The squeegee of a floor-washing robot rises and falls on two parallel links. Their front ends need a bracket on the hub about which the squeegee swings.

Datum: the lower link's pivot axis, at mid-width.

- Pivots: 10 mm pins, at 0 and 45 mm height, held still while the links turn on them.
- The links are 58 mm wide over their bush flanges. Their ends reach 17 mm ahead of the pivots as they tilt.
- Hub: a stainless block whose flat rear face lies 25 mm ahead of the pivots, 50 mm wide, from 12 mm below to 69 mm above the datum; weldable.
- Worst load: a snag at one end of the squeegee twists the bracket about the vertical with 210 N m.
- Constant dirty water and detergent.
- Yearly need: 300.

Both pins need support at each end, so the shape is a U: a back on the hub and two cheeks. I cut and bend it from 3.04 mm 304, which stands the water and welds to the hub. The pin holes are reamed in line through both cheeks after bending, since bending would throw finished holes out of line.

Between the cheeks there are 58.8 mm, 0.8 mm more than the links. The twist becomes a pull and a push of 210 / 0.062 = 3.4 kN in the cheeks. These stand 5.9 mm outside the hub's edge, so the back bends there with 20 N m. Over the 77 mm of height that the hub backs, it sees about 170 MPa, against a yield of 210. That is why the back runs 20 mm past each pivot. The cheeks end 13 mm behind the pivots, enough metal round a 10 mm hole.

The part in build123d (millimetres):

```python
"""Link fork."""

from build123d import *

SIDES = (1, -1)  # left, right
PLATE = 3.04
X, Y, Z = Vector(1, 0, 0), Vector(0, 1, 0), Vector(0, 0, 1)
LINK_RISE = 45
LINK_HALF = 28
LINK_END = 13
PIN_D = 10
FORK_HALF, FORK_REACH, FORK_MARGIN = LINK_HALF + 1.4 + PLATE, 25, 20


def spot(at, out=Z, across=None):
    """A place whose z points along out."""
    out = Vector(out).normalized()
    return Plane(at, x_dir=across or (X if abs(out.X) < 1e-6 else Z.cross(out)), z_dir=out).location


def both(half, middle=0):
    return (middle + half, middle - half)


def sunk(places, depth):
    return [place * Pos(0, 0, -depth) for place in places]


def block(xs, ys, zs, mode=Mode.ADD):
    with Locations((sum(xs) / 2, sum(ys) / 2, sum(zs) / 2)):
        Box(abs(xs[1] - xs[0]), abs(ys[1] - ys[0]), abs(zs[1] - zs[0]), mode=mode)


def rod(d, low, high, places=(Location(),), mode=Mode.ADD):
    with Locations(*sunk(places, -(low + high) / 2)):
        Cylinder(d / 2, abs(high - low), mode=mode)


def holes(places, d, depth):
    rod(d, -depth, 0, places, Mode.SUBTRACT)


def outline(plane, points, radius=0):
    """A sketch of one polygon, its corners rounded."""
    turn = sum(a[0] * b[1] - a[1] * b[0] for a, b in zip(points, points[1:] + points[:1]))
    with BuildSketch(plane) as sketch:
        Polygon(*(points if turn > 0 else points[::-1]), align=None)
        if radius:
            fillet(sketch.vertices(), radius)
    return sketch.sketch


def bend_radius(t):
    return round(1.3 * t, 1)


def flange(corner, inward, rise, width, leg, t):
    """Bends a leg up from a sheet's edge, with reliefs. corner: the middle of the bend's outer corner line; inward: along the sheet."""
    r = bend_radius(t)
    plane = Plane(corner, inward, inward.cross(rise))
    extrude(outline(plane, [(0, 0), (r + t, 0), (r + t, t), (0, t)]), width / 2, both=True, mode=Mode.SUBTRACT)
    for end in SIDES:
        extrude(outline(plane.offset(end * width / 2), [(-t, 0), (r + 2 * t, 0), (r + 2 * t, t), (-t, t)]), end * 1.5 * t, mode=Mode.SUBTRACT)
    with BuildSketch(plane) as section:
        with Locations((r + t, r + t)):
            Circle(r + t)
            Circle(r, mode=Mode.SUBTRACT)
        Rectangle(r + t, r + t, align=Align.MIN, mode=Mode.INTERSECT)
        with Locations((0, r + t)):
            Rectangle(t, leg - r - t, align=Align.MIN)
    extrude(section.sketch, width / 2, both=True)


def cross_holes(points, d, half):
    holes([spot((half, y, z), X) for y, z in points], d, 2 * half)


def fork(low, high):
    block(both(FORK_HALF), (-FORK_REACH, PLATE - FORK_REACH), (low, high))
    for s in SIDES:
        flange((s * FORK_HALF, -FORK_REACH, (low + high) / 2), -s * X, Y, high - low, FORK_REACH + LINK_END, PLATE)
    cross_holes([(0, 0), (0, LINK_RISE)], PIN_D, FORK_HALF)


with BuildPart() as piece:
    fork(-FORK_MARGIN, LINK_RISE + FORK_MARGIN)

result = piece.part
```
